- Job: carry three clamps for the hoses and cables that loop from a robot's turning column to its arm.
- Datum: the midpoint between two M8 threads, 40 mm apart along x, on a level cast pad. y runs inward, toward the column's axis, z up.
- Clamps, standing on top at z 155: x -60, y -148; x 140, y -156; x 150, y -80.
- Each clamp has an M8 stud 13 mm long, with a nut 6.8 mm high underneath.
- Load: about 5 kg of hose, cable and clamps; reckon with 150 N when the arm swings.
- Weld spatter and dripping water.
- 1500 a year.

Pad and clamps lie at two heights, so the part is a step: a foot on the pad, an upright web 48 mm out, and a shelf on top that reaches 140 mm further. Two folds in one sheet make it, with no weld.

The studs allow 13 - 6.8 = 6.2 mm of metal, so I use 6 mm S235. The worst section is the foot at the screws: 150 N at 156 mm is 23 N m, on a strip 80 mm wide, less two 9 mm holes, and 6 mm thick, or 63 MPa.

The shelf has to be 255 mm long for the three clamps, but foot and web don't. Below the upper fold they are cut back to 80 mm, which leaves a 30 mm lip along the shelf's whole length to stiffen its ends. The cut-outs have 8 mm radii at their corners.

Clamps and screws get 9 mm holes. All of them are cut flat, before folding. Bare S235 would rust under the dripping water, so the folded shelf is painted black.

The part in CadQuery (millimetres):

```python
"""Hose shelf. The datum between the two M8 threads lies at x 15, y -292, z 325; the axes run as in the brief."""

import cadquery as cq

CLEAR = {3: 3.4, 4: 4.5, 5: 5.5, 6: 6.6, 8: 9, 10: 11, 12: 13.5, 16: 17.5, 20: 22}
PAD_Z = 325
BRACKET_SHEET = 6
SHELF_Z = 480

SHELF_HOLES = [(x, -292) for x in (-5, 35)]
SHELF_CLAMPS = {"rear": (-45, -440), "front": (155, -448), "cable": (165, -372)}

under = SHELF_Z - BRACKET_SHEET
inner = BRACKET_SHEET  # bend radii
outer = inner + BRACKET_SHEET
back, front = -340, -340 + BRACKET_SHEET  # faces of the upright web


def window(x0, x1):
    """A cutter through the web and the foot, with rounded corners."""
    z0, z1 = PAD_Z - 10, under - 30
    return (
        cq.Workplane("XY", origin=(x0, -350, z0))
        .box(x1 - x0, 80, z1 - z0, centered=False)
        .edges("|Y")
        .fillet(8)
    )


# Sheet folded down from the shelf and out to the foot
shelf = (
    cq.Workplane("YZ", origin=(-70, 0, 0))
    .moveTo(-480, under)
    .lineTo(back - inner, under)
    .tangentArcPoint((back, under - inner), relative=False)
    .lineTo(back, PAD_Z + outer)
    .tangentArcPoint((back + outer, PAD_Z), relative=False)
    .lineTo(-275, PAD_Z)
    .lineTo(-275, PAD_Z + BRACKET_SHEET)
    .lineTo(front + inner, PAD_Z + BRACKET_SHEET)
    .tangentArcPoint((front, PAD_Z + outer), relative=False)
    .lineTo(front, SHELF_Z - outer)
    .tangentArcPoint((front - outer, SHELF_Z), relative=False)
    .lineTo(-480, SHELF_Z)
    .close()
    .extrude(185 + 70)
)

shelf = shelf.cut(window(55, 200)).cut(window(-85, -25))

shelf = (
    shelf.copyWorkplane(cq.Workplane("XY", origin=(0, 0, PAD_Z + BRACKET_SHEET)))
    .pushPoints(SHELF_HOLES)
    .hole(CLEAR[8], BRACKET_SHEET)
)
shelf = (
    shelf.copyWorkplane(cq.Workplane("XY", origin=(0, 0, SHELF_Z)))
    .pushPoints(list(SHELF_CLAMPS.values()))
    .hole(CLEAR[8], BRACKET_SHEET)
)

result = shelf
```
